The docking arm's head turns on a preloaded pair of stainless bearings, 225 mm outside and 44 mm high together, inside an aluminium drum. At -20 °C the drum shrinks more than the bearings and would squeeze them. Design the part that goes between. One is needed a year.

Depths are from the drum's top face. The bearings lie from 2 to 46. The drum has a recess of 239.2 mm, 3 deep, then a bore of 232.8 mm down to 68, and below that one of 216 mm. A collar is screwed onto the top face; it covers the recess and presses on the bearings' outer rings from above. A cable cassette 208 mm across stands inside, from 56 to 78.

The bearings must stay centred on the 216 mm bore. The head can bring in 1,400 N m.

Titanium shrinks almost like bearing steel, so a titanium ring can hold the bearings closely while the aluminium moves around it. It is turned from a ring of grade 2.

The part hangs by a 3 mm flange that lies flush in the recess, with 0.3 mm of room round it, and is clamped under the collar. The wall round the bearings is 3.5 mm, 232 mm outside, and has 0.4 mm of radial room in the drum. In 40 K the drum closes in by only about 0.13 mm on the diameter, so it never touches there.

Centring is left to a skirt that reaches down to 74 and enters the 216 mm bore by 6 mm. It is turned to that bore as measured. The skirt is only 2 mm thick and has 19 mm of free length, so when the cold drum grips its end it bends and passes little on to the bearings. Its 212 mm bore clears the cassette.

A shoulder at 46 carries the lower outer ring. The bearing seat is bored with the skirt held in full-circle soft jaws, over a close plug in its 212 mm bore. Three narrow jaws would press so thin a ring out of round, and the seat would spring out of true when they let go.

CAD program (CadQuery, mm):

```python
"""Bearing liner. z points up, and the drum's top face is at z = 160: a depth in the brief is 160 - z."""

from math import hypot
import cadquery as cq

LEAD_IN = 0.5
SLIP = 0.05  # off the diameter of a pilot or journal
DRUM_TOP = 160
LOOP_ROOM_R = 108
LINER_R = 116
LINER_FLANGE = (119.3, 3)
LINER_LIP = 3
LINER_SKIRT = 2
LINER_PILOT = (86, 92)
MAIN_BEARING, MAIN_BEARING_Z = (180, 225, 22), 114  # 71836


def broken(points):
    """The corners of a turned section (r, z); a point's third number chamfers that corner."""
    corners = []
    for before, (r, z, *size), after in zip(points[-1:] + points[:-1], points, points[1:] + points[:1]):
        for other in (before, after) if size else ():
            share = size[0] / hypot(other[0] - r, other[1] - z)
            corners.append((r + (other[0] - r) * share, z + (other[1] - z) * share))
        if not size:
            corners.append((r, z))
    return corners


# It hangs by its flange, clear of the drum's bore, so the aluminium shrinks without squeezing the bearings.
# Its thin skirt, turned to the measured pilot bore, centres it
seat, bore, pilot, lip = MAIN_BEARING[1] / 2, LOOP_ROOM_R - LINER_SKIRT, LOOP_ROOM_R - SLIP / 2, MAIN_BEARING_Z - LINER_LIP
flange_r, flange_z = LINER_FLANGE[0], DRUM_TOP - LINER_FLANGE[1]
liner = (
    cq.Workplane("XZ")
    .polyline(broken([(bore, LINER_PILOT[0], LEAD_IN), (pilot, LINER_PILOT[0], LEAD_IN), (pilot, lip), (LINER_R, lip, LEAD_IN), (LINER_R, flange_z), (flange_r, flange_z),
                      (flange_r, DRUM_TOP), (seat, DRUM_TOP, 1), (seat, MAIN_BEARING_Z), (bore, MAIN_BEARING_Z, LEAD_IN)]))
    .close()
    .revolve(360, (0, 0, 0), (0, 1, 0))
)

result = liner
```
